Seal wanted between a motor's cast end shield and the terminal box that stands on it, to IP64 against dust and coolant spray. Both faces are machined flat.

Take the centre of the shield's pad as datum. The pad is 47 mm along the motor and 72 mm across it at the shaft end, narrowing to 70.4 mm at the rear; the box's own face is about 71.5 mm across and 46.5 mm along. Leads rise through a 30 mm hole at the datum, into which a 29.7 mm pilot on the box drops. Four M4 screws pull the box down, 54 mm apart across and 27 mm along. Nothing else limits how far they close the joint.

The metal here may run at around 100 °C, and oil mist is likely. The box comes off now and then for service. Yearly need: 3,000.

Flat machined faces and four well-spread screws suit a plain flat gasket, and a steel-rule die cuts it from sheet in one stroke. Nitrile stands oil and coolant; around 100 °C is near its limit, so it should be checked after a hot run.

Sheet 1 mm thick takes up small errors in the faces. It must not be tightened to a set gap: solid rubber keeps its volume, and the pilot and screws nearly fill the holes, so closing it by a fifth, to 0.8, would push some 2.5 mm of rubber out all round. Tighten the screws crosswise to about 2 Nm instead. That is about 2.5 kN each, or 10 kN on 2,450 mm² of rubber: 4 MPa, which presses it into both faces while the sheet thins much less than a fifth.

The outline is 70 x 46 mm with rounded corners, just inside both pads, but by only 0.2 mm a side across the pad's rear end and 0.25 mm along the motor. The die's tolerance and the play round the pilot can use that up, so an edge may stick out to be caught or painted over. The outline must shrink to 69 x 45 mm, which still leaves 7.5 mm of rubber beside the middle hole. The middle hole is 30 mm, so the box's pilot centres the gasket as it goes in. The 4.5 mm screw holes keep at least 5.7 mm of rubber to the outer edge, and 8 mm remains beside the middle hole at its narrowest.

CAD program (OpenSCAD, mm):

```openscad
// Box gasket.

$fn = 96;

GASKET_T = 1;
REAR_L = 47;
PAD_W = 72;
DUCT_D = 30;
BOX_SCREW_PITCH = [54, 27];
LID_HOLE = 4.5;
BOX_SCREWS = [for (s = [-1, 1], t = [-1, 1]) [s * BOX_SCREW_PITCH[0] / 2, t * BOX_SCREW_PITCH[1] / 2]];

module rounded_rectangle(size, r) {
    offset(r = r)
        square([size[0] - 2 * r, size[1] - 2 * r], center = true);
}

module gasket() {
    linear_extrude(height = GASKET_T)
        difference() {
            rounded_rectangle([PAD_W - 2, REAR_L - 1], 2);
            circle(d = DUCT_D);
            for (p = BOX_SCREWS)
                translate(p)
                    circle(d = LID_HOLE);
        }
}

gasket();
```
